Fixed to a 2.2 mm steel tube that runs right through it, this hub turns the lower rotor of a toy helicopter and must hold 9.3 N mm when a blade is blocked. Heights count from where the blade axis crosses the tube: there a blade grip rocks about the blade axis on bearings of 1.74 mm, 8.8 mm apart at their outer ends, and at 8.3 mm a stabilizer bar rocks on snap-on bearings of 1.34 mm, about an axis turned 40° clockwise from the first, seen from above. The bar comes down over the hub through a slot 3.8 mm wide, and its bearings end 2.95 mm from the tube's axis; the hub goes on from above, 300,000 times a year, at benches that have only small hand presses.

Two rocking parts and a press fit call for a tough plastic with low friction, so the hub is moulded in nylon with both pairs of trunnions in one piece. They are 1.6 and 1.2 mm thick, 0.14 mm smaller than their bearings, and reach 4.3 and 2.7 mm from the axis. Each pair lies 20° to one side of the hub's middle plane, which shares the 40° evenly between the mould's halves.

The body is 3.6 mm across to pass the bar's slot, and runs from -4.4 to 10.7 mm. Its bore slides on the tube at 2.25 mm and is tight, at 2.12 mm, over the top 3 mm only. Tight over all 15 mm, it would take five times the force to press on.

Room air swells the nylon by about 0.7%, which opens the bore by 0.015 mm and leaves 0.065 mm of the 0.08 mm interference. With moist nylon at 1,000 MPa the fit then presses with about 12 MPa and holds 0.15 × 12 × π × 2.2 × 3 × 1.1 = 41 N mm, four times the need when new.

CAD program (build123d, mm):

```python
"""Lower hub."""

from build123d import *

STANDING = (Align.CENTER, Align.CENTER, Align.MIN)
PIN_PRESS = 0.03
HUB_PRESS = 0.08  # interference of the lower hub on the tube; it allows for the nylon's swelling in room air, and the hub is moisture-conditioned before pressing
BORE_LEAD = 0.15
TUBE_D = 2.2
SHAFT_D = 1
SHAFT_TIP_D = 0.9
LOWER, UPPER = 1, -1  # sense of rotation, seen from above
HUB_D = 3.6
HUB_Z = {LOWER: (-4.4, 10.7), UPPER: (-4.9, 10.6)}
HUB_BORE_TOP = 6  # upper hub
HUB_LAND, HUB_PLAY = 3, 0.05  # each hub is tight over this length only, and slides on below it
GRIP_TRUNNION_D = 1.6
BAR_TRUNNION_D = 1.2
GRIP_TRUNNION_R, BAR_TRUNNION_R = 4.3, 2.7
BAR_RISE, BAR_LEAD = 8.3, 50
HUB_SKEW = (90 - BAR_LEAD) / 2  # each pair of trunnions lies this far from the hub's own x axis


def trunnions(hand):
    """Height, direction, reach and diameter of the trunnions for grip and bar."""
    return [(0, hand * HUB_SKEW, GRIP_TRUNNION_R, GRIP_TRUNNION_D), (BAR_RISE, -hand * HUB_SKEW, BAR_TRUNNION_R, BAR_TRUNNION_D)]


def hub_trunnions(hand):
    with BuildPart() as pins:
        for z, angle, reach, diameter in trunnions(hand):
            with Locations(Pos(0, 0, z) * Rot(0, 0, angle) * Rot(0, 90, 0)):
                Cylinder(diameter / 2, 2 * reach)
        chamfer(pins.edges().filter_by(GeomType.CIRCLE), 0.15)
    return pins.part


def hub_bore(hand):
    """It slides over the mast, and is tight only at its upper land."""
    foot = HUB_Z[hand][0]
    mast, tight, top = (TUBE_D, TUBE_D - HUB_PRESS, HUB_Z[LOWER][1]) if hand == LOWER else (SHAFT_D, SHAFT_TIP_D - PIN_PRESS, HUB_BORE_TOP)
    free, land = (mast + HUB_PLAY) / 2, top - HUB_LAND
    with BuildPart() as bore:
        with BuildSketch(Plane.XZ):
            Polygon((0, foot), (free + BORE_LEAD, foot), (free, foot + 0.3), (free, land - 0.3), (tight / 2, land), (tight / 2, top), (0, top), align=None)
        revolve(axis=Axis.Z)
    return bore.part


foot, top = HUB_Z[LOWER]
with BuildPart() as hub:
    with Locations((0, 0, foot)):
        Cylinder(HUB_D / 2, top - foot, align=STANDING)
    chamfer(hub.edges().filter_by(GeomType.CIRCLE), 0.2)
    add(hub_trunnions(LOWER))
    add(hub_bore(LOWER), mode=Mode.SUBTRACT)

result = hub.part
```
